An empty cabinet can tip forward when someone pulls it, so this piece ties its back to the wall. The cabinet's back panel stands 5.4 mm off the wall. Measured from the cabinet's centreline, two M4 screws with heads 8 mm across and 3.1 mm high enter the back at ±60 mm, and two 6 mm wall screws, driven from inside the cabinet, sit at ±37 mm on the same level. The worst pull away from the wall is 82 N, shared evenly by both pairs of screws. The room is dry. Production needs 20,000 a year.

Wall screws through the thin back alone would dish it into the 5.4 mm gap. A flat hat section bridges that gap: its crown lies on the wall and its feet lie on the back.

It is 1 mm DC01 steel, 140 mm long and 30 mm high, with a crown 104 mm wide. Each foot has a 4.5 mm hole for its M4 screw; foot and screw head stack to 4.1 mm, so the head stays off the wall. The crown has two 6.6 mm holes.

Each side carries 41 N over the 23 mm between its screws. With both ends held, the moment is 41 × 23 / 2 = 472 N·mm. At the crown's hole, 23.4 mm of width remains, which gives about 121 MPa, under the lowest yield of DC01, about 140 MPa.

A progressive die makes it, and zinc plating protects the cut edges.

CAD program (FreeCAD, mm):

```python
"""Wall bracket. Flat hat: its feet lie on the back at x = 0, under the two middle screws, and its crown lies on the wall."""

import FreeCAD as App
import Part
from FreeCAD import Vector

THIN = 0.6
REBATE = 6
M4_CLEAR = 4.5
BACK_SCREW_Y = (60, 380)
BRACKET_L, BRACKET_CROWN, BRACKET_H, BRACKET_T = 140, 104, 30, 1
ANCHOR_Y = 37
ANCHOR_D = 6.6

wall, crown, foot = THIN - REBATE, BRACKET_CROWN / 2, BRACKET_L / 2
points = [(0, -foot), (0, BRACKET_T - crown), (wall + BRACKET_T, BRACKET_T - crown),
          (wall + BRACKET_T, crown - BRACKET_T), (0, crown - BRACKET_T), (0, foot),
          (-BRACKET_T, foot), (-BRACKET_T, crown), (wall, crown),
          (wall, -crown), (-BRACKET_T, -crown), (-BRACKET_T, -foot)]


def upright_edges(shape, corners):
    """Edges along z that stand on the given (x, y) corners, on both hands."""
    middles = [Vector(x, hand * y, 0) for x, y in corners for hand in (-1, 1)]
    return [edge for edge in shape.Edges
            if any(edge.CenterOfMass.distanceToPoint(middle) < 1e-4 for middle in middles)]


outline = Part.makePolygon([Vector(x, y, -BRACKET_H / 2) for x, y in points + points[:1]])
bracket = Part.Face(outline).extrude(Vector(0, 0, BRACKET_H))

# inside of the folds, then outside
inside = [(wall + BRACKET_T, crown - BRACKET_T), (-BRACKET_T, crown)]
outside = [(wall, crown), (0, crown - BRACKET_T)]
bracket = bracket.makeFillet(BRACKET_T, upright_edges(bracket, inside))
bracket = bracket.makeFillet(2 * BRACKET_T, upright_edges(bracket, outside))

# Holes through the sheet
holes = [
    Part.makeCylinder(d / 2, 2 * REBATE, Vector(-REBATE, hand * y, 0), Vector(1, 0, 0))
    for y, d in ((BACK_SCREW_Y[0], M4_CLEAR), (ANCHOR_Y, ANCHOR_D))
    for hand in (-1, 1)
]
bracket = bracket.cut(holes)

result = bracket
Part.show(result)
```
